Two supports hold up the rear of a vacuum chamber inside a sheet-metal cabinet, one at each side. The same part should serve both. Heights are from the cabinet floor's upper face, and distances run outward from the chamber's side.

- The chamber is welded from 5 mm stainless 304 plate. Its underside is at height 98.3, and its flat side rises from there.
- An M4 screw comes up through a 4.5 mm hole in the 1.2 mm floor, 13 mm outward. It is driven from below, with the space above out of reach.
- A matching box fills the space under the chamber to within 12 mm of the plane of its side.
- Outward there is 57 mm to the cabinet's wall.
- The chamber weighs an estimated 18 kg and holds 5 kg of work. Assume that both supports share it all evenly.
- Chamber wall: about 60 °C.
- 300 a year.

A plain angle is enough: an upright on the chamber's side and a foot turned outward, away from the matching box. Being symmetrical, one part fits left and right.

It is laser-cut from 2 mm 304 and folded once. The same steel as the chamber lets it be welded on and passivated with it.

The upright is 118.3 mm high and so overlaps the chamber's side by 20 mm. The lower 5 mm lie on the edge of the floor plate and the rest on the wall above.

The foot is 20 mm long and 36 mm wide. Its 5.4 mm hole takes an M4 clinch nut, because nobody can hold a loose one there.

Each leg bears at most 23 x 9.81 / 2 = 113 N. Even if the foot rested only at its screw, 12 mm from the upright's middle, the bend would see 113 x 12 / 24 = 57 MPa.

The part in OpenSCAD (millimetres):

```openscad
// Chamber leg.

$fn = 96;

SHEET = 1.2;  // brushed 304; every sheet is bent at an inside radius of its thickness
BOTTOM = 13;
CLINCH_4 = [5.4, 7.9, 2];  // shank, body, height; what is clinched into 304 is of the hardened kind
AXIS_Z = 232;
ROOM = 229;
WALL = 5;
INNER = ROOM / 2;
OUTER = ROOM / 2 + WALL;
LEG_T = 2;
LEG_W = 36;
LEG_FOOT = 20;
LEG_SCREW_X = OUTER + 13;
MATCH_Z = BOTTOM + SHEET;
LEG_H = AXIS_Z - INNER + 15 - MATCH_Z;
eps = 0.01;

// Points of an arc about c, from angle a to angle b.
function arc(c, r, a, b, n = $fn / 4) =
    [for (i = [0 : n]) c + r * [cos(a + (b - a) * i / n), sin(a + (b - a) * i / n)]];

// Section of a bent sheet: up along y, foot along x, outer corner at the origin.
module folded(height, foot, t) {
    r = t;
    centre = [r + t, r + t];
    polygon(concat(
        [[0, height]],
        arc(centre, r + t, 180, 270),
        [[foot, 0], [foot, t]],
        arc(centre, r, 270, 180),
        [[t, height]]
    ));
}

difference() {
    rotate([90, 0, 0])
        linear_extrude(LEG_W, center = true)
            folded(LEG_H, LEG_FOOT, LEG_T);
    translate([LEG_SCREW_X - OUTER, 0, -eps])
        cylinder(d = CLINCH_4[0], h = LEG_T + 2 * eps);
}
```
